- The main beam of a lifting arm, swinging 30° up and down. Datum: its head pivot, x along the beam.
- It is welded at each end to a cross boss, 76 mm in diameter, at x = 0 and x = 1,250 mm.
- Two lug plates are welded flat on its sides from x = 826 to 976 mm and hang down to a cylinder. Between them go the cylinder's eye and spacers, 76 mm in all.
- The plates also straddle a second link, 63.5 mm wide, whose centre line runs 131 mm below at level.
- Worst loads, at x = 826 mm: bending 1.3 kN m with 20 kN of pull. With the outer arm swung sideways, up to 0.9 kN m of twist.
- Hand-guided, indoors, many cycles a day.
- Yearly need: 30.

Bending and twist together call for a closed section, so I take S355 box tube, 76.2 mm wide, 63.5 mm high, with a 4.76 mm wall.

The width comes from the lugs. Welded straight onto the tube's sides, they stand 76.2 mm apart, which suits the cylinder's eye and clears the second link by 6.35 mm each side. No packing is needed.

At the lugs, bending gives 1.3 kN m / 22,600 mm³ = 58 MPa and the pull adds 17 MPa. Twist gives about 23 MPa of shear. That is modest for S355, which leaves room for welds and repeated loading.

The tube is sawn to 1,202 mm, so each end stands 24 mm from a pivot axis. The ends are coped to a 38 mm radius, so the side walls wrap the bosses and the weld runs along a close joint. There are no holes to weaken it. It is painted after welding.

The model, in CadQuery:

```python
"""Upper link."""

import cadquery as cq

LINK = 1250
LINK_H = 63.5
UPPER_W = 76.2
LINK_WALL = 4.76
LINK_R = 7
LINK_END = 24
BOSS_D = 76


def rounded_bar(w, h, r):
    return (
        cq.Workplane("YZ", origin=(LINK_END, 0, 0))
        .rect(w, h)
        .extrude(LINK - 2 * LINK_END)
        .edges("|X")
        .fillet(r)
    )


def box_section(w, h, wall, r):
    return rounded_bar(w, h, r).cut(rounded_bar(w - 2 * wall, h - 2 * wall, r - wall))


w = UPPER_W

bosses = (
    cq.Workplane("XZ")
    .pushPoints([(0, 0), (LINK, 0)])
    .circle(BOSS_D / 2)
    .extrude(w, both=True)
)
tube = box_section(w, LINK_H, LINK_WALL, LINK_R).cut(bosses)

result = tube
```
